Keep fingers out of a 120 mm mains fan, and carry a clip-on dust filter. 4,000 a year, indoors, next to mains wiring.

Datum: the outside of the steel rear wall, on the fan's axis. The fan is bolted behind it. Its bore is 115 mm, and its rotor turns 1.5 mm behind the datum. Four M4 screws on a 105 mm square pass through guard, wall and fan; their heads are 8 across and 3.1 high.

The filter's frame is 124.6 mm square inside, with corners of 6 mm radius. In the middle of each side a barb 10 mm long reaches in to 61.5 mm from the axis, with its crest 2 mm off the wall. The filter mesh must lie flat, 6 mm off the wall.

No gap may be wider than 6 mm. Block as little air as you can.

With the rotor 1.5 mm behind the wall's outside, the gaps themselves must stop a finger. Six rings at 7 mm pitch, 2 mm thick, leave 5 to 5.2 mm. They stand 6 mm deep, on edge to the air: stiff, but thin across the flow. Eight spokes tie them together and pass between the screws. The centre is a plain disc, in front of the fan's hub.

It is one injection moulding in flame-retardant ABS, as mains wiring is near.

The base is 2.5 mm thick and 122 mm square. Above it a rim of 124 mm square overhangs by 1 mm, and the frame's barbs hook 0.5 mm under it. The mould parts at the step, so the overhang needs no slide. A 1.3 mm chamfer leads the frame on.

The screw heads end at 2.5 + 3.1 = 5.6 mm, just below the mesh, which rests on rings and rim at 6.

CAD program (CadQuery, mm):

```python
"""Fan guard."""

from math import cos, radians, tan
import cadquery as cq

M4_CLEAR = 4.5
FAN_PITCH = 105
FAN_BORE = 115
FAN_SCREWS = [(x * FAN_PITCH / 2, y * FAN_PITCH / 2) for x in (-1, 1) for y in (-1, 1)]
DRAFT = 1
GUARD_SIDE, GUARD_T, GUARD_H, GUARD_CORNER, GUARD_LEAD = 124, 2.5, 6, 6, 1.3
RIB, RING_PITCH, RINGS, SPOKES = 2, 7, 6, 8

rings = [(FAN_BORE + RIB) / 2 - (k + 1) * RING_PITCH for k in range(RINGS)]
plate = (
    cq.Sketch()
    .rect(GUARD_SIDE - 2, GUARD_SIDE - 2)
    .vertices()
    .fillet(GUARD_CORNER - 1)
    .reset()
    .circle(FAN_BORE / 2, mode="s")
    .circle(rings[-1])
    .push(FAN_SCREWS)
    .circle(M4_CLEAR / 2, mode="s")
    .reset()
)
guard = cq.Workplane("XY").placeSketch(plate).extrude(GUARD_T)

ring_ribs = cq.Sketch().push([(r, GUARD_H / 2) for r in rings]).trapezoid(RIB, GUARD_H, 90 - DRAFT)
guard = guard.union(cq.Workplane("XZ").placeSketch(ring_ribs).revolve(360, (0, 0, 0), (0, 1, 0)))

spoke_rib = cq.Sketch().push([(0, GUARD_H / 2)]).trapezoid(RIB, GUARD_H, 90 - DRAFT)
spoke = (
    cq.Workplane("YZ")
    .workplane(offset=rings[-1])
    .placeSketch(spoke_rib)
    .extrude((GUARD_SIDE - GUARD_T - 0.5) / 2 / cos(radians(180 / SPOKES)) - rings[-1])
)
for k in range(SPOKES):
    guard = guard.union(spoke.rotate((0, 0, 0), (0, 0, 1), (k + 0.5) * 360 / SPOKES))

# the frame's barbs catch under this rim
rim_sketch = (
    cq.Sketch()
    .rect(GUARD_SIDE, GUARD_SIDE)
    .vertices()
    .fillet(GUARD_CORNER)
    .reset()
    .wires()
    .offset(-GUARD_T, mode="s")
    .reset()
)
rim_wire = rim_sketch.faces().val().outerWire()
rim_top = cq.Location(cq.Vector(0, 0, GUARD_H - GUARD_T))
rim_draft = (GUARD_H - GUARD_T) * tan(radians(DRAFT))
# the +X side and its two corners are spline surfaces
rim_base = cq.Wire.assembleEdges(
    [e.toNURBS() if e.Center().x > GUARD_SIDE / 4 else e for e in rim_wire]
)
rim_outer = cq.Solid.makeLoft(
    [rim_base, rim_wire.offset2D(-rim_draft, "intersection")[0].moved(rim_top)]
)
rim_inner = cq.Solid.makeLoft(
    [rim_wire.offset2D(-GUARD_T)[0], rim_wire.offset2D(rim_draft - GUARD_T)[0].moved(rim_top)]
)
rim = cq.Workplane(obj=rim_outer).cut(cq.Workplane(obj=rim_inner)).translate((0, 0, GUARD_T))
guard = guard.union(rim)

lead_edges = guard.faces(">Z").val().outerWire().Edges()
guard = guard.newObject(lead_edges).chamfer(GUARD_LEAD)  # leads the frame on

result = guard
```
